- One of the pleats of a folding wheel: the one that lies on a leaf spring and ties it to the pleats on both sides.
- Datum: x outward along the pleat's middle, from its point nearest the axle. The creases run from x = 0 to x = 46.3 mm, where they are 16 mm to either side.
- Neighbouring pleats meet it at 42 degrees, the trailing one on the inner side and the leading one on the outer side. The one on the trailing side is cut back over the first 21 mm of its crease.
- Spring: 12 mm wide strip on the inner side, hooked into the hub near x = 1 and ending at x = 51.
- A bar lies across the outer side from x = 47.1 to 51, 2.6 mm high, held by a 1.6 mm screw at x = 49.
- Two coils pull the bar toward the axle, up to 0.9 N each. The robot's 2.6 N can stand on a corner beside this pleat.
- It wraps to about 14 mm radius for 5,000 folds.
- 20 a year, dry rooms.

It must bend thousands of times and weigh almost nothing, so it is 0.13 mm card. Laser cutting suits 20 a year, and the four flaps are creased over a form.

The sheet starts at x = 4, clear of the spring's hook. A flap along each crease is glued flat on the next pleat; both are mainly 3 mm wide. The trailing one starts 21.7 mm out, past the neighbour's cut-back, and widens near the rim into a patch about 6 mm deep, where the robot's weight would peel a narrow one.

At the bar, the card runs on as a 12 mm tongue to x = 51. It is clamped between spring and bar, with a 1.8 mm hole for the screw.

Two more flaps, from 7 to 14.5 mm either side of the middle, fold up 2.2 mm against the bar's inner side for glue. The coils therefore press the bar onto the card and don't peel it off.

The part in FreeCAD (millimetres):

```python
"""Leaf face."""

import FreeCAD as App
import Part
from FreeCAD import Vector
from math import atan2, cos, degrees, hypot, radians, sin, sqrt, tan

M16_CLEAR = 1.8
HUB_R = 14.5  # the creases touch this circle where they start, so the corners of the hub lie on it
CORNER_R, CORNER_RISE = 48.5, 16  # outer ends of the creases
TREAD_R = 56.5
NARROW_SPAN = 32.5
WIDE_SPAN = (180 - 3 * NARROW_SPAN) / 2
PAPER, CREASE_R = 0.13, 0.15  # 120 g/m2
FLAP_W, LEAF_FLAP_FROM, FLAP_SLANT = 3, 8, 1.5
PATCH_W, PATCH_L = 7, 9  # a flap widens under the corner that the robot stands on
RELIEF, RELIEF_TO = 0.7, 21  # the face before a leaf gives way to the leaf's root
TREAD_W = 2.5
TREAD_TIP = 1.5
LEAF_W = 12
BAR_AT = 48.4
BAR_NOSE = 1.3
BAR_FRONT = 2.6
BAR_FLAP_YS, BAR_FLAP_H = (7, 14.5), 2.2
BAR_SCREW_OFF = 0.6  # the screw stands in the middle of the bar's section, this far out from BAR_AT
LEAF_END, LEAF_SCREW_AT = BAR_AT + BAR_FRONT, BAR_AT + BAR_SCREW_OFF


class Sizes:
    """The sizes of one face."""


def face_sizes(span, side):
    """One face, flat about z = 0, x outward along its middle. side: the side of the wheel (+1 right) to which its trailing crease rises."""
    half, reach = radians(span / 2), sqrt(CORNER_R**2 - HUB_R**2)
    across = reach * sin(half)
    face = Sizes()
    face.side, face.step, face.chord, face.run = side, HUB_R * sin(half), HUB_R * cos(half), reach * cos(half)
    face.width, face.lean = hypot(CORNER_RISE, across), degrees(atan2(across, CORNER_RISE))
    face.end = sqrt(TREAD_R**2 - (face.chord + across + TREAD_TIP * sin(radians(face.lean))) ** 2)
    face.rim, face.slope, face.flare = face.end - TREAD_W, face.width / face.run, atan2(face.width, face.run)
    crease, middle = Vector(reach, 0, CORNER_RISE).normalize(), Vector(cos(half), side * sin(half), 0)
    face.inward = middle - crease * middle.dot(crease)
    return face


NARROW, WIDE, LEAFY = face_sizes(NARROW_SPAN, 1), face_sizes(WIDE_SPAN, -1), face_sizes(0, -1)
LEAFY.rim = LEAFY.run


def trailing(face, x, back=0.0):
    """The point at x on a face's trailing crease, or on a line that far inside it."""
    return x, face.slope * (x - face.step) - back / cos(face.flare)


def leading(face, x, back=0.0):
    """The same on its leading crease."""
    return x, -face.slope * (x + face.step) + back / cos(face.flare)


def on_crease(crease, face, along, back=0.0):
    """The point so far along a crease from the hub, and so far inside it."""
    root = face.step if crease is trailing else -face.step
    return crease(face, root + along * cos(face.flare) + back * sin(face.flare), back)


def rim_along(face, back=0.0):
    """How far along the trailing crease a face's rim lies."""
    return (face.rim - face.step - back * sin(face.flare)) / cos(face.flare)


def fold(start, end, angle, leg):
    """A bend at an edge. Its leg's corners are given along that edge (negative: from its end) and out from the bend."""
    along = (Vector(*end) - Vector(*start)).normalize()
    out = along.cross(Vector(0, 0, 1))
    corners = [Vector(*(end if u < 0 else start)) + along * u + out * v for u, v in leg]
    return angle, [start, *[(p.x, p.y) for p in corners], end]


def flat_pattern(side, outline, folds):
    """Outline and folds, anticlockwise on either side of the wheel."""
    flip = lambda points: [(x, y * side) for x, y in points][::side]
    return flip(outline), [(angle, flip(leg)) for angle, leg in folds]


def flaps(face):
    """The folds along the leading and trailing creases of a leaf's face, and how far inside the creases they start."""
    between = degrees(face.inward.getAngle(NARROW.inward))
    back = PAPER / sin(radians(between)) + (CREASE_R + PAPER / 2) / tan(radians(between / 2))
    patch = [(back, PATCH_W - back), (PATCH_L, PATCH_W - back), (PATCH_L + FLAP_SLANT, FLAP_W)]
    trail = [on_crease(trailing, face, along, back) for along in (rim_along(WIDE, FLAP_SLANT), RELIEF_TO + RELIEF)]
    lead = [on_crease(leading, face, along, back) for along in (LEAF_FLAP_FROM, rim_along(NARROW, FLAP_SLANT))]
    return back, [
        fold(*lead, 180 - between, [(FLAP_W, FLAP_W), (-FLAP_SLANT, FLAP_W)]),
        fold(*trail, between - 180, [*patch, (-FLAP_W, FLAP_W)]),
    ]


def face_pattern(face):
    """A leaf's paper face with its flaps."""
    back, folds = flaps(face)
    corner, heel = leading(face, face.run - face.step, back), trailing(face, face.rim, back)
    root, edge, (near, far) = LEAF_FLAP_FROM / 2, BAR_AT - BAR_NOSE - PAPER - CREASE_R, BAR_FLAP_YS
    tongue = [(edge, -LEAF_W / 2), (LEAF_END, -LEAF_W / 2), (LEAF_END, LEAF_W / 2), (edge, LEAF_W / 2)]
    folds += [fold((edge, y), (edge, y + far - near), 90, [(0, BAR_FLAP_H), (far - near, BAR_FLAP_H)]) for y in (-far, near)]
    rim = [corner, (edge, -far), *tongue, (edge, far), heel]
    return flat_pattern(face.side, [leading(face, root, back), *rim, trailing(face, root, back)], folds)


def flat_sheet(points):
    """A flat piece of paper about z = 0."""
    corners = [Vector(x, y, -PAPER / 2) for x, y in points]
    return Part.Face(Part.makePolygon(corners + corners[:1])).extrude(Vector(0, 0, PAPER))


def folded_sheet(outline, folds):
    """The flat part of a pattern, with a bend and a leg at each fold."""
    half = PAPER / 2
    up = Vector(0, 0, half)
    pieces = []
    for angle, leg in folds:
        start, end, way = Vector(*leg[0]), Vector(*leg[-1]), 1 if angle > 0 else -1
        hinge, axis = start + Vector(0, 0, way * (CREASE_R + half)), (start - end) * way
        section = Part.Face(Part.makePolygon([start - up, end - up, end + up, start + up, start - up]))
        pieces.append(section.revolve(hinge, axis, abs(angle)))
        pieces.append(flat_sheet(leg).rotated(hinge, axis, abs(angle)))
    return flat_sheet(outline).multiFuse(pieces).removeSplitter()


face = folded_sheet(*face_pattern(LEAFY))
face = face.cut(Part.makeCylinder(M16_CLEAR / 2, 2, Vector(LEAF_SCREW_AT, 0, -1)))

result = face
Part.show(result)
```
